The lat tower needs its column. Heights are from its foot.

- In use it stands in a square socket of 38 mm bore, whose mouth is at 167 mm. A plastic bush lines the top 20 mm of that bore and narrows it to 35.7 mm. A 12 mm shank passes through it from front to back at 40 mm and carries it.
- Stored, it drops over a 30 mm square stub.
- A pulley in its guard, 26.4 mm wide and 52 mm in radius, turns on an M10 bolt across the column at 1,453 mm. The cable leaves it to front and rear.
- A bar rest is bolted across the head, M10, at 1,514 mm.
- A plate carriage slides on it and must not turn. A collar welded on at 342 mm ends its way down.

The cable loads the pulley with 1.26 kN downward. The user's part of that, 630 N, may pull up to 15° off plumb. 10,000 a year.

Socket and stub leave a narrow choice: under 35.7 mm outside, for the socket's bush, and over 30 mm inside. Square S355 tube of 35 x 2 mm has a 31 mm bore and fits both, and its flats keep the carriage from turning.

The sideways pull is 163 N at 1,286 mm above the socket's mouth: 210 N m, or 80 MPa on 2,635 mm³.

The pulley sits inside the head, so the load stays on the column's axis. A 27 mm slot, open at the top, is milled through the front and rear walls down to 1,396 mm, 5 mm below the guard. Its lower corners have a 6 mm radius. The side walls stay whole and carry the bolt at about 32 MPa of bearing pressure.

The tube is 1,536 mm long, which leaves 22 mm above the upper bolt. The holes are 12.5, 10.5 and 11 mm, drilled in a jig. Powder coat follows welding.

The part in CadQuery (millimetres):

```python
"""Mast."""

import cadquery as cq

SMALL = 35
STRONG, CORNER = 2, 3  # walls and corner radius of the tubes
ROD = 10
M10_HOLE = 11
KNOB_HOLE = 12.5
MAST_L, PULLEY_H, REST_BOLT_H, MAST_LOCK_H, SLOT_W = 1536, 1453, 1514, 40, 27
COVER_R = 52
SLOT_FOOT, SLOT_R = PULLEY_H - COVER_R - 5, 6


def square(size, r):
    """A length of square bar along z, with rounded corners."""
    return cq.Workplane("XY").rect(size, size).extrude(MAST_L).edges("|Z").fillet(r)


def drill(plane, height, d):
    """A drill across the whole tube, through its centre line at this height."""
    return cq.Workplane(plane).center(0, height).circle(d / 2).extrude(SMALL, both=True)


slot = (
    cq.Workplane("YZ")
    .center(0, MAST_L)
    .rect(SLOT_W, 2 * (MAST_L - SLOT_FOOT))
    .extrude(SMALL, both=True)
    .edges("|X")
    .fillet(SLOT_R)
)

mast = (
    square(SMALL, CORNER)
    .cut(square(SMALL - 2 * STRONG, CORNER - STRONG))
    .cut(drill("XZ", PULLEY_H, ROD + 0.5))
    .cut(drill("XZ", REST_BOLT_H, M10_HOLE))
    .cut(drill("YZ", MAST_LOCK_H, KNOB_HOLE))
    .cut(slot)
)

result = mast
```
